Forty a year: the lid of a steel equipment box, fixed for good to its inner and end walls. The box is 186 x 956 mm outside. Datum: middle of the top face, x toward the open outer side, y rearward.

- Outer side: a door's upper edge lies 24 mm below the top. Further back, a removable panel needs M5 threads at y = 260 and 450, 14 mm below the top.
- Two cable grommets for 40 mm holes: x = -55, y = 95 and 155.
- Antenna with a 10 mm stud: x = 60, y = 290.
- A straight driver must reach bolt pairs inside, spaced across the box. M6, 40 mm apart: centred at x = -5, y = -393 and 7. M10, 30 mm apart: x = -52, y = 334 and 428. These openings are plugged afterwards.
- A steel cabinet is then mounted over all that lies inward of x = 30. Its frame comes within 3 mm of the lid; over the grommets there are 43 mm up to its floor, where the cables run inward.

It stands outdoors and carries no load beyond these fittings.

Three edges are held by walls, but the outer one spans an open side. I fold a 22 mm lip down there. It stiffens the free edge, stays 2 mm above the door and gives the panel's screws something to bite. One fold in 1.9 mm DC01 is enough.

The lip has two 6.4 mm holes for press-in M5 nuts, since the sheet is thin for a thread.

For the bolts, one round opening per pair is simpler to plug than two. An M6 socket about 15 mm across, 20 mm off centre, reaches out to 27.5 mm. An M10 socket of about 24 mm, 15 mm off centre, reaches 27 mm. A 60 mm hole passes both, so all four plugs are alike.

The grommets get their 40 mm holes and the antenna 10.2 mm. The sheet is too large to tumble, so its outer edges are brushed by 0.3 mm before folding, to hold paint and spare hands.

The part in CadQuery (millimetres):

```python
"""Right box top. z = 0 is the ground, 557 mm below the middle of the top face."""

import math
import cadquery as cq

T_BOX = 1.9
T_PLATE = 4.76
T_BASE = 7.94
EDGE_BREAK = 0.3  # on sheets and plates that are too large to tumble: brushed off at the bench after the laser
Z_FOOT = 320
CLINCH = {4: (5.4, 7.9), 5: (6.4, 8.7)}  # shank and body of self-clinching nuts
HOUSING_W = 186
U_OUT = HOUSING_W / 2
Z_DECK = Z_FOOT - T_PLATE
SPROCKET_Y = 523
SPROCKET_Z = 161
CHAIN_PITCH = 15.875
CHAIN_LINKS = 52
BIG_TEETH = 24
SMALL_TEETH = 12
FREE_LINKS = CHAIN_LINKS - (BIG_TEETH + SMALL_TEETH) / 2
CHAIN_CENTRES = CHAIN_PITCH / 4 * (FREE_LINKS + math.sqrt(FREE_LINKS**2 - 2 * ((BIG_TEETH - SMALL_TEETH) / math.pi) ** 2))
GEAR_HALF = 72
GEAR_Z = Z_DECK + T_BASE + GEAR_HALF
CHAIN_LEAN = math.acos((GEAR_Z - SPROCKET_Z) / CHAIN_CENTRES)
GEAR_Y = SPROCKET_Y - CHAIN_CENTRES * math.sin(CHAIN_LEAN)
BRACKET_SLOT, CHAIN_TAKE_UP = 26, 24  # the gearbox is drawn so far forward as the chain wears by 3 %
SLOT_MIDDLE = CHAIN_TAKE_UP - BRACKET_SLOT / 2
U_SLOTS, BRACKET_SLOTS = -52, (30, 94)  # the four M10 bolts beside the gearbox; once the cabinet is on, a spanner reaches them through a window in the box's inner wall
BOX_L = 956
Z_BOX = 557
BOX_LIP = 22
LIP_SCREWS = [(y, Z_BOX - 14) for y in (260, 450)]
ANTENNA_AT = (60, 290)  # a quarter wave from the cabinet's flank, which then reflects for it
GROMMET_U = -55
GROMMET_Y = (95, 155)
GROMMET_HOLE = 40
ACCESS_D = 60  # plugged holes in the top, over each pair of bolts
BAY_U = -5
BAY_Y = -193
BAY_BOLTS = (40, 400)
SIDES = (-1, 1)

ACCESS_HOLES = [
    *((BAY_U, BAY_Y + j * BAY_BOLTS[1] / 2) for j in SIDES),
    *((U_SLOTS, GEAR_Y - SLOT_MIDDLE + j * BRACKET_SLOTS[1] / 2) for j in SIDES),
]

# The folded sheet: inner bend radius T_BOX, outer 2 * T_BOX
top = (
    cq.Workplane("XZ")
    .moveTo(-U_OUT, Z_BOX)
    .lineTo(U_OUT - 2 * T_BOX, Z_BOX)
    .tangentArcPoint((U_OUT, Z_BOX - 2 * T_BOX), relative=False)
    .lineTo(U_OUT, Z_BOX - BOX_LIP)
    .lineTo(U_OUT - T_BOX, Z_BOX - BOX_LIP)
    .lineTo(U_OUT - T_BOX, Z_BOX - 2 * T_BOX)
    .tangentArcPoint((U_OUT - 2 * T_BOX, Z_BOX - T_BOX), relative=False)
    .lineTo(-U_OUT, Z_BOX - T_BOX)
    .close()
    .extrude(BOX_L / 2, both=True)
)

# The edges round both faces of the sheet, without the short ones across its thickness
top = (
    top.faces("<X or <Z or |Y")
    .edges()
    .filter(lambda edge: edge.Length() > T_BOX + 0.01)
    .chamfer(EDGE_BREAK)
)

# Holes in the top
top = (
    top.copyWorkplane(cq.Workplane("XY", origin=(0, 0, Z_BOX)))
    .pushPoints([(GROMMET_U, y) for y in GROMMET_Y])
    .hole(GROMMET_HOLE, 2 * T_BOX)
    .pushPoints(ACCESS_HOLES)
    .hole(ACCESS_D, 2 * T_BOX)
    .pushPoints([ANTENNA_AT])
    .hole(2 * 5.1, 2 * T_BOX)
)

# Clinch nuts in the lip
top = (
    top.copyWorkplane(cq.Workplane("YZ", origin=(U_OUT, 0, 0)))
    .pushPoints(LIP_SCREWS)
    .hole(CLINCH[5][0], 2 * T_BOX)
)

result = top
```
